- Job: stiffens the side girder of a rail cart where its full depth ends and the raised end bay begins. It stands upright on the outside of the girder's web.
- Datum: the corner between the web's outer face and the top of the girder's bottom flange.
- Bottom flange: reaches 40 mm out from the web. The part stands on it.
- End bay's floor plate: its underside is 371 mm above the datum, and it also reaches 40 mm out.
- A level rib, 35 mm wide and 12 thick, butts against the part with its middle 77 mm up.
- Load: at worst one wheel's 20 kN, passing up or down between the two plates.
- All neighbours are welded steel. Dry, dusty hall; painted with the chassis.
- Needed: 80 a year.

The part has to tie two overhanging plates together and keep the web flat between them. A plain upright bar does this. It is sawn from 40 × 12 flat in S235, which welds readily to its neighbours and needs no further work.

The length is the full 371 mm between the plates, so both ends bear and can be welded. The 40 mm width backs both plates right out to their edges; a narrower bar would leave their outer strips free to bend.

If the whole 20 kN went through the bar alone, the stress would be 20,000 / (40 × 12) = 42 MPa. Buckling is no concern, because one long edge is welded to the web. The 12 mm thickness matches the level rib that butts against it.

There are no holes or bevels: fillet welds along the web and at both ends are enough. At 80 a year, a saw stop set once makes every piece alike.

The part in FreeCAD (millimetres):

```python
"""Long rib, upright along z and centred on the origin. The brief's datum, the corner of web and bottom flange, lies at x = -20, z = -185.5."""

import FreeCAD as App
import Part
from FreeCAD import Vector

PLATE = 12
FRAME_TOP = 485
FRAME_UNDER = 90
FLANGE_TOP = FRAME_UNDER + PLATE
POST_FLAT = (40, PLATE)
BAY_T = PLATE
BAY_UNDER = FRAME_TOP - BAY_T

w, h = POST_FLAT
length = BAY_UNDER - FLANGE_TOP

bar = Part.makeBox(w, h, length, Vector(-w / 2, -h / 2, -length / 2))

result = bar
Part.show(result)
```
